- Cools the eight transistors of the solar charger in a wall-hung inverter. They lose about 5 W each, 40 W together.
- Datum: top of the circuit board z = 0, the transistors' contact plane x = 0, middle of the row y = 0.
- Transistors: insulated, 10 mm wide, tabs 2.6 mm thick, M3 holes at z = 20, spaced 11.5 mm along y.
- Board: three 4.3 mm holes at x = 7, y = -23, 0 and 23.
- A thermistor in an M3 ring lug must touch the same plane.
- Fan air moves along y. Room air reaches 40 °C.
- Room: the cover is at x = 59, another board covers one end at z = 93. The sink lies at battery minus and stays 3.2 mm from earthed metal.
- Three more sinks in the unit hold rows of M3 tabs at the same height. They also need M4 and M6 threads at or near their tops. One tool should make all four.
- 3,000 a year.

Eight transistors in a row and air along that row suit an extrusion: the fins run the way the metal leaves the die. It is 6063, sawn and tapped, and one die also serves the three other sinks.

- **Length.** The row takes 7 × 11.5 + 10 = 90.5 mm, so I saw 93 mm.
- **Fins.** Thirteen fins reach 38 mm from the flat face. All but the top one taper from 1.9 to 1.1 mm, with gaps of about 4 mm for the air.
- **Wall.** It is 6 mm thick where the transistors are screwed on. The M3 holes at 20 mm and the thermistor's at 47.5 mm each come out in the middle of a groove, so drill and tap run through without meeting a fin.
- **Foot.** A solid foot 14 mm wide takes three M4 threads 9.5 mm deep. The lowest fin starts 5.3 mm above the board. The matching boss on top is there for the other sinks.
- **Surface.** The transistors are insulated and the sink carries no current, so it stays bare.

At an estimated 1 K/W, in air that has warmed to 45 °C inside the case, it reaches about 85 °C, still to be tested.

The part in build123d (millimetres):

```python
"""Solar heat sink."""

from build123d import *

SINK_W, SINK_SPINE, SINK_BOSS = 38, 6, 14
FIN_T, FIN_PITCH, FINS, FIN_TAPER, FIN_ROOT_R = 1.5, 5.5, 13, 0.8, 1  # a fin is thicker at its root than at its tip by the taper
SINK_H, SINK_BOSS_H = FINS * FIN_PITCH + FIN_T, 2 * FIN_PITCH + FIN_T
BANK, SOLAR_FETS, FET_PITCH, FET_HOLE_Z = 6, 8, 11.5, 20
SENSOR_Z = FET_HOLE_Z + 5 * FIN_PITCH
SOLAR_SINK_L = 93
SINK_SCREW_PITCH = 23
LUG_Z = SINK_H - SINK_BOSS_H / 2
TO_LEFT = Rot(0, -90, 0)
TO_WALL = Rot(180, 0, 0)


def grid(centre, pitch_x, pitch_y, count_x, count_y):
    """The points of a rectangular pattern about its centre."""
    return [(centre[0] + (i - (count_x - 1) / 2) * pitch_x, centre[1] + (j - (count_y - 1) / 2) * pitch_y) for i in range(count_x) for j in range(count_y)]


FET_YS, SOLAR_FET_YS = ([y for _, y in grid((0, 0), 0, FET_PITCH, 1, count)] for count in (BANK, SOLAR_FETS))
SINK_SCREW_YS = (-SINK_SCREW_PITCH, 0, SINK_SCREW_PITCH)
TAP_DEPTH = {4: 9.5, 6: 14}
SOLAR_SINK = (SOLAR_SINK_L, SOLAR_FET_YS, [0], [], [], [], [0])


def sink_outline():
    """The corners (x, z) of the profile, whose fins taper toward their tips."""
    corners, gap = [(0, 0), (SINK_BOSS, 0)], FIN_PITCH - FIN_T
    mouth, foot = gap / 2 + FIN_TAPER / 4, gap / 2 - FIN_TAPER / 4
    for k in range(FINS):
        z = FIN_T + gap / 2 + k * FIN_PITCH
        root = SINK_SPINE if SINK_BOSS_H < z < SINK_H - SINK_BOSS_H else SINK_BOSS
        groove = [(SINK_W, z - mouth), (root, z - foot), (root, z + foot), (SINK_W, z + mouth)]
        corners += groove if k else groove[2:]
    return corners + [(SINK_W, SINK_H), (0, SINK_H)]


def heat_sink(length, fets, banks, posts=(), lugs=(), bolts=(), sensors=()):
    """A length of the one profile, tapped along y for banks of MOSFETs, for posts and bolts on top and for lugs and thermistors on its flat face."""
    with BuildPart() as sink:
        with BuildSketch(Plane.XZ) as profile:
            Polygon(*sink_outline(), align=None)
            fillet([v for v in profile.vertices() if 1 < v.X < SINK_W - 1 and v.Y > 1], FIN_ROOT_R)
        extrude(amount=length / 2, both=True)
        with Locations(*[Pos(0, bank + y, FET_HOLE_Z) * TO_LEFT for bank in banks for y in fets], *[Pos(0, y, SENSOR_Z) * TO_LEFT for y in sensors]):
            Hole(3 / 2, SINK_SPINE + FIN_ROOT_R)
        with Locations(*[Pos(SINK_BOSS / 2, bank + y, 0) * TO_WALL for bank in banks for y in SINK_SCREW_YS]):
            Hole(4 / 2, TAP_DEPTH[4])
        for y in posts:
            with Locations((SINK_BOSS / 2, y, SINK_H)):
                Hole(4 / 2, TAP_DEPTH[4])
        for y in lugs:
            with Locations(Pos(0, y, LUG_Z) * TO_LEFT):
                Hole(6 / 2, TAP_DEPTH[6])
        for y in bolts:
            with Locations((SINK_BOSS / 2, y, SINK_H)):
                Hole(6 / 2, TAP_DEPTH[6])
    return sink.part


result = heat_sink(*SOLAR_SINK)
```
